The arm carries a contour tool on the centreline of a power clamp. Origin: the pivot, x along the shaft, z up the arm when closed, y toward the clamp's nose.

The shaft offers a 10.98 mm square on each side, from x 17.5 to 29.5. A hardened strap, 31 mm long, closes each seat from below with two M5 screws at y ±11. The clamp's body lies between, 34 mm wide, and its nose reaches 54 mm from the pivot. The arm swings over it toward +y by 105°. Stay within 60 mm of width.

Existing tools need a bar 12 mm wide and 20 mm deep, from y 0 to 20, ending at z 105. Its holes run along y: 7 mm at z 69 and 89, 6 H7 at z 79 and 99.

The worst load is 1,800 N along y at z 100. Spatter lands on it. Expect 1,500 a year, and changes of arm in the field.

The load must reach both squares, past a body 34 mm wide, so the arm is a fork: two legs, a bridge and the tool bar. Milling that from solid wastes most of the block, so it is an investment casting in 42CrMo4, blackened, and machined only at seats, leg ends, hub faces and bar.

The hubs are 35.4 mm apart, 0.7 mm clear of the body on each side. The bridge starts at z 62, 8 mm beyond the nose's reach. Each leg is about 9 × 15 mm at its root, and bends to 1,800 × 70 / 2 / (9 × 15² / 6), about 190 MPa.

The seats are open below, so the arm drops onto the squares and changes without opening the clamp. The leg ends stop about 0.06 mm short of the strap, which then springs tight on the square before it seats. Threads 12.5 mm deep take its screws. A gusset blends the bar into the bridge.

The part in FreeCAD (millimetres):

```python
"""Fork arm."""

import math
import FreeCAD as App
import Part
from FreeCAD import Vector

PITCH = {4: 0.7, 5: 0.8, 8: 1.25}
DRILL_POINT = 140
LEAD_IN = 0.3
RUN_OUT = 1.6  # pitches of drilled hole under a tap
NOSE_HALF = 17
SQUARE = 11
SQUARE_PLAY = 0.02
SHOULDER_R = 0.5
SQUARE_FROM = NOSE_HALF + SHOULDER_R  # where the ground flats begin
ARM_REACH, TONGUE_HALF, TONGUE_T = 105, 6, 20
HUB_IN = SQUARE_FROM + 0.2  # the hubs' inner faces are milled, and clear the roots of the squares
LEG_IN, LEG_OUT, LEG_BACK, LEG_FRONT, HUB_BACK, HUB_TOP = 18.8, 27, 0.5, 15.5, -16.5, 19
BRIDGE_UNDER, BRIDGE_TOP, BRIDGE_GUSSET, TONGUE_FROM, TONGUE_HEEL_R, ARM_EDGE_R = 62, 71, 4, 61.4, 4, 1.2
CAP_GAP = 0.06  # the cap springs across it, so that it squeezes the square and then seats on the leg
LEG_END = -SQUARE / 2 + SQUARE_PLAY + CAP_GAP
ARM_HALF_VIEW = [  # x, z, corner radius
    (LEG_IN, BRIDGE_UNDER, 4), (LEG_IN, 38, 30), (HUB_IN, 28, 30), (HUB_IN, LEG_END, 0), (LEG_OUT, LEG_END, 0),
    (LEG_OUT, BRIDGE_TOP, 12), (TONGUE_HALF, BRIDGE_TOP, 4), (TONGUE_HALF, ARM_REACH, 0)]
ARM_FRONT_VIEW = ARM_HALF_VIEW + [(-x, z, r) for x, z, r in reversed(ARM_HALF_VIEW)]
ARM_SIDE_VIEW = [  # y, z, corner radius
    (HUB_BACK, LEG_END, 0), (LEG_FRONT, LEG_END, 0), (LEG_FRONT, ARM_REACH, 0), (LEG_BACK, ARM_REACH, 0),
    (LEG_BACK, HUB_TOP + 3, 10), (HUB_BACK, HUB_TOP - 2, 8)]
TONGUE_VIEW = [(TONGUE_HALF, TONGUE_FROM, TONGUE_HEEL_R), (TONGUE_HALF, ARM_REACH, 0),  # x, z, corner radius
               (-TONGUE_HALF, ARM_REACH, 0), (-TONGUE_HALF, TONGUE_FROM, TONGUE_HEEL_R)]
TONGUE_PITCH, TONGUE_DOWEL, TONGUE_DOWEL_Z, TONGUE_HOLE, TONGUE_HOLE_Z = 20, 6, 79, 7, 69  # 2 x 6 H7 and 2 x 7
CAP_SCREW = 5
CAP_SCREW_Y = 11
CAP_THREAD_DEPTH = 12.5
LEG_X = (HUB_IN + LEG_OUT) / 2
X, Y, Z = Vector(1, 0, 0), Vector(0, 1, 0), Vector(0, 0, 1)


def outline(corners, across):
    """An upright face through corners (u, z, radius), with u along the direction across."""
    points = [across * u + Z * z for u, z, _ in corners]
    starts, ends, arcs = [], [], []
    for i, (_, _, radius) in enumerate(corners):
        corner = points[i]
        if not radius:
            starts.append(corner)
            ends.append(corner)
            arcs.append(None)
            continue
        back = (points[i - 1] - corner).normalize()
        ahead = (points[(i + 1) % len(points)] - corner).normalize()
        half_angle = back.getAngle(ahead) / 2
        reach = radius / math.tan(half_angle)
        start, end = corner + back * reach, corner + ahead * reach
        middle = corner + (back + ahead).normalize() * (radius / math.sin(half_angle) - radius)
        starts.append(start)
        ends.append(end)
        arcs.append(Part.Arc(start, middle, end).toShape())
    edges = []
    for i, arc in enumerate(arcs):
        edges.append(Part.LineSegment(ends[i - 1], starts[i]).toShape())
        if arc:
            edges.append(arc)
    return Part.Face(Part.Wire(edges))


def point_of(d):
    """Height of a drill's point."""
    return d / 2 / math.tan(math.radians(DRILL_POINT / 2))


def drilling(d, depth, pilot=None, below=0):
    """What a hole takes away under z = 0: its lead-in, d to the depth, the pilot drill below that, and the point."""
    mouth = [(0, 0), (d + 2 * LEAD_IN, 0), (d, -LEAD_IN)]
    rest = [(pilot, -depth), (pilot, -depth - below)] if pilot else []
    section = [*mouth, (d, -depth), *rest, (0, -depth - below - point_of(pilot or d)), (0, 0)]
    profile = Part.makePolygon([Vector(diameter / 2, 0, z) for diameter, z in section])
    return Part.Face(profile).revolve(Vector(0, 0, 0), Z, 360)


def tapping(d, depth):
    return drilling(d, depth, round(d - PITCH[d], 1), RUN_OUT * PITCH[d])


def facing(way, point, hole):
    """The hole at a point on a face that looks this way."""
    return hole.transformed(App.Placement(point, App.Rotation(Z, way)).toMatrix())


def arm_casting():
    """The fork arm without its seats and holes."""
    front = outline(ARM_FRONT_VIEW, X).translated(Y * (-2 * TONGUE_T)).extrude(Y * (4 * TONGUE_T))
    side = outline(ARM_SIDE_VIEW, Y).translated(X * (-2 * LEG_OUT)).extrude(X * (4 * LEG_OUT))
    arm = front.common(side).removeSplitter()

    # The edges along the front view's outline, but for those at the leg ends and the tongue's end
    cast_edges = []
    for edge in arm.Edges:
        z, box = edge.CenterOfMass.z, edge.BoundBox
        if LEG_END + 1 < z < ARM_REACH - 1 and (
                box.ZLength > 0.01 or (z > BRIDGE_UNDER - 1 and box.XLength > 1)):
            cast_edges.append(edge)
    arm = arm.makeFillet(ARM_EDGE_R, cast_edges)

    # The tongue stands proud of the bridge, and a gusset blends the two
    arm = arm.fuse(outline(TONGUE_VIEW, X).extrude(Y * TONGUE_T)).removeSplitter()
    gusset_half = TONGUE_HALF + BRIDGE_GUSSET
    gusset_from = BRIDGE_UNDER + ARM_EDGE_R
    gusset_height = BRIDGE_TOP - BRIDGE_UNDER - 2 * ARM_EDGE_R
    gusset = Part.makeBox(2 * gusset_half, 2 * BRIDGE_GUSSET, gusset_height,
                          Vector(-gusset_half, LEG_FRONT - BRIDGE_GUSSET, gusset_from))
    for side in (1, -1):
        gusset = gusset.cut(Part.makeCylinder(
            BRIDGE_GUSSET, gusset_height, Vector(side * gusset_half, LEG_FRONT + BRIDGE_GUSSET, gusset_from)))
    return arm.fuse(gusset).removeSplitter()


CAP_SCREWS = [(sx * LEG_X, sy * CAP_SCREW_Y) for sx in (1, -1) for sy in (1, -1)]
TONGUE_DOWELS = [TONGUE_DOWEL_Z, TONGUE_DOWEL_Z + TONGUE_PITCH]
TONGUE_HOLES = [TONGUE_HOLE_Z, TONGUE_HOLE_Z + TONGUE_PITCH]

arm = arm_casting()
arm = arm.cut(Part.makeBox(4 * LEG_OUT, SQUARE, SQUARE, Vector(-2 * LEG_OUT, -SQUARE / 2, -SQUARE / 2)))
for x, y in CAP_SCREWS:
    arm = arm.cut(facing(Vector(0, 0, -1), Vector(x, y, LEG_END), tapping(CAP_SCREW, CAP_THREAD_DEPTH)))
for d, places in ((TONGUE_DOWEL, TONGUE_DOWELS), (TONGUE_HOLE, TONGUE_HOLES)):
    for z in places:
        arm = arm.cut(facing(Vector(0, -1, 0), Vector(0, 0, z), drilling(d, TONGUE_T + 1)))

result = arm.removeSplitter()
Part.show(result)
```
